Dust and dripping water must stay out of a servo motor's encoder housing (IP52). Your part seals its round steel cover to a cast deck.

Heights are from the deck. The cover's rim reaches a radius of 42.5 mm. Its four screw lugs stand out further and stop it 2 mm above the deck on metal bosses, which begin at radius 42.8 mm. Its wall lies between radius 36.5 and 37.5 mm. A bend, of radius 3.5 mm underneath, joins wall and rim, so the rim is flat underneath only from radius 40 mm outward. At one side a cast post stands up through a notch in that wall. The post is 27 mm high and about 45 mm wide at the deck, leans in by 1.5° on each side, and has R2 top corners. The notch keeps 2 mm away from the post all round. Inside, the encoder's plate ends at radius 31 mm.

The cover is pressed straight down by small screws, so the force must stay low. Air inside reaches about 90 °C. Quantity: 6000 a year.

Small screws and a thin rim cannot flatten solid rubber, so the gasket is closed-cell foam, which yields easily and still keeps water out.

It is 3 mm thick when free. The bosses and the notch both leave 2 mm, so the same third is squeezed out under the rim's flat, which is 2.5 mm wide, and round the post. Under the bend the squeeze fades, and it ends near the wall.

The post's sides are steep, so there the notch's edge slides down the foam for over 20 mm, overlapping it by up to 1 mm, and could drag or cut it. That edge must be rounded off, and the arch thinly coated with a grease that the foam withstands, before the cover goes on.

A flat cut ring would leave the notch open. The gasket is therefore foamed in a closed mould as one piece: a ring from radius 34.5 to 42.5 mm, with an arch that climbs over the post. No joint is left at the post's foot, where a leak would be likeliest.

The arch is 6 mm wide at the deck, centred close to the cover's wall, and narrows to about 3 mm at the top. This taper lets it leave the mould, and still covers the 1 mm edge of the sheet on both sides. How well the foam recovers after long heat has to be tested.

CAD program (CadQuery, mm):

```python
"""Cover gasket. A ring of closed-cell foam that climbs over the outlet's post."""

import math
import cadquery as cq

BODY_R = 60.5
STACK_REAR = 103.5
COVER_END = 186
REAR_LENGTH = 35
DECK_Z = 38.5
POST_TOP = 65.5
POST_HALF = 22.5
POST_DRAFT = 1.5
POST_CORNER = 2
FOAM_FREE = 3
FOAM_SET = 2
LUG_SEAT = DECK_Z + FOAM_SET
COVER_Z = STACK_REAR + LUG_SEAT
COVER_H = COVER_END - COVER_Z
COVER_R = 37.5
COVER_FLANGE_R = 42.5


def tan(angle):
    return math.tan(math.radians(angle))


def half_section(points):
    """A closed profile of (radius, z), to be revolved about z."""
    return cq.Workplane("XZ").polyline(points).close()


def post_profile(grow=0.0):
    """The post seen along x, as (y, z), larger by grow. Here z counts from the casting's joint face, which lies DECK_Z below the deck."""
    top = POST_HALF - (POST_TOP - REAR_LENGTH) * tan(POST_DRAFT)
    points = [
        (-POST_HALF - grow, REAR_LENGTH),
        (POST_HALF + grow, REAR_LENGTH),
        (top + grow, POST_TOP + grow),
        (-top - grow, POST_TOP + grow),
    ]
    return cq.Sketch().polygon(points + points[:1]).vertices(">Y").fillet(POST_CORNER + grow)


def gasket_band():
    """The width of the cover's gasket where it climbs the post."""
    lean = COVER_H * tan(3)
    return half_section([(COVER_R - 3, 0), (COVER_R + 3, 0), (COVER_R + 3 - lean, COVER_H), (COVER_R - 3 + lean, COVER_H)])


# Drawn free; the cover squeezes it by a third
joint_face = cq.Workplane("YZ", origin=(0, 0, -DECK_Z))
arch = (
    joint_face.placeSketch(post_profile(FOAM_FREE))
    .extrude(-BODY_R)
    .intersect(gasket_band().revolve(360, (0, 0, 0), (0, 1, 0)))
)
gasket = (
    cq.Workplane("XY")
    .circle(COVER_FLANGE_R)
    .circle(COVER_R - 3)
    .extrude(FOAM_FREE)
    .union(arch)
    .cut(joint_face.placeSketch(post_profile()).extrude(-BODY_R))
)

result = gasket
```
